- Runs on a fixed pin in a servo and drives the third wheel. Datum: top of the post that holds the pin.
- Pin: hardened steel, 1.506 mm, through the whole height.
- Ceiling at 4.45 mm. Leave 0.05 mm below and 0.1 mm above.
- Driven wheel: 45 teeth, module 0.3, 20°, shift −0.5, at 8.55 mm centres, between 2.0 and 4.0 mm. Ratio 15:4.
- The wheel that drives it grips it between 0.05 and 1.75 mm, inside a crown 8.4 mm across.
- Stall: 93 N at the teeth. Free speed 1,610 rpm. Greased.
- 3,000 a year.

The ratio gives 12 teeth, shifted outward by 0.5 to match the wheel and avoid undercut. 93 N on a 2 mm face of module 0.3, with a form factor of about 0.31, makes some 500 MPa at the root. That calls for case-hardened 16MnCr5, turned, bored and hobbed.

The bore is 1.541 mm, 0.035 mm over the pin, and runs directly on it. A bush would thin the rim, which is 0.8 mm under the tooth root, or 1.2 tooth heights.

The pinion is 4.3 mm long, which leaves the asked play at both ends. Over the lowest 1.7 mm the teeth are turned down from 4.5 to 3.9 mm. This end is pressed into a matching hole of the driving wheel, and the short teeth act as the key.

The model, in CadQuery:

```python
"""Second pinion. Origin on its underside, 0.05 mm above the top of the post."""

import math
import cadquery as cq

END_PLAY, HEAD_PLAY = 0.05, 0.1  # between the thrust faces of a stack, and above it
RUNNING_PLAY = 0.035  # of the first and second pinion on their pins; 0.03 is left in the wheel. Sized before hardening, not honed
PIN_PRESS = 0.006
STAGE_3 = (0.3, 12, 45, 0.5)
BACKLASH = 0.008
PRESSURE_ANGLE = 20


def pinion_of(stage):
    return stage[0], stage[1], stage[3]


def tip_d(module, teeth, shift):
    return module * (teeth + 2 + 2 * shift)


def stub_d(module, teeth, shift):
    """A pinion's teeth are turned down to this where they are pressed into its wheel."""
    return module * (teeth + 2 * shift)


SIDE_PIN_HOLE = 1.5
SIDE_PIN = (SIDE_PIN_HOLE + PIN_PRESS, 8)  # 1.5 m6, ISO 8734
BUSH_FLANGE_T = 0.3
GEAR_1_Z = BUSH_FLANGE_T
PINION_1_L = 2.45
WHEEL_2_Z = 1.5
HAT_H = 4.65
HAT_T = 1.7
PINION_3_Z = GEAR_1_Z + PINION_1_L + END_PLAY
PINION_3_L = 5.65
BUSH_Z = PINION_3_Z + PINION_3_L + HEAD_PLAY
GEAR_CEILING_Z = BUSH_Z + BUSH_FLANGE_T
PINION_2_Z = WHEEL_2_Z + HAT_H - HAT_T
PINION_2_L = GEAR_CEILING_Z - HEAD_PLAY - PINION_2_Z


def toothed(module, teeth, shift, thinning=BACKLASH, outer=None, root=None):
    """Involute teeth, the first on +x; outer and root are diameters that cut them short."""
    alpha = math.radians(PRESSURE_ANGLE)
    base = module * teeth / 2 * math.cos(alpha)
    high = (outer or tip_d(module, teeth, shift)) / 2
    low = (root or module * (teeth - 2.5 + 2 * shift)) / 2
    start = max(low, base)
    middle = (start + high) / 2
    thickness = module * (math.pi / 2 + 2 * shift * math.tan(alpha)) - thinning

    def point(radius, side, tooth=0):
        roll = math.acos(base / max(radius, base))
        half = thickness / (module * teeth) + math.tan(alpha) - alpha - math.tan(roll) + roll
        turn = 2 * math.pi * tooth / teeth + side * half
        return radius * math.cos(turn), radius * math.sin(turn)

    gear = cq.Workplane("XY").moveTo(*point(low, -1))
    for tooth in range(teeth):
        if start > low:
            gear = gear.lineTo(*point(start, -1, tooth))
        gear = (
            gear.threePointArc(point(middle, -1, tooth), point(high, -1, tooth))
            .threePointArc(point(high, 0, tooth), point(high, 1, tooth))
            .threePointArc(point(middle, 1, tooth), point(start, 1, tooth))
        )
        if start > low:
            gear = gear.lineTo(*point(low, 1, tooth))
        gear = gear.threePointArc(point(low, 0, tooth + 0.5), point(low, -1, tooth + 1))
    return gear.close()


stage = STAGE_3
bore = SIDE_PIN[0] + RUNNING_PLAY
length = PINION_2_L
stub = HAT_T
stub_on_top = False

pinion = pinion_of(stage)
turned_off = (
    cq.Workplane("XY", origin=(0, 0, length - stub if stub_on_top else 0))
    .circle(tip_d(*pinion))
    .circle(stub_d(*pinion) / 2)
    .extrude(stub)
)
result = (
    toothed(*pinion)
    .extrude(length)
    .cut(turned_off)
    .faces(">Z")
    .workplane(origin=(0, 0, 0))
    .hole(bore)
)
```
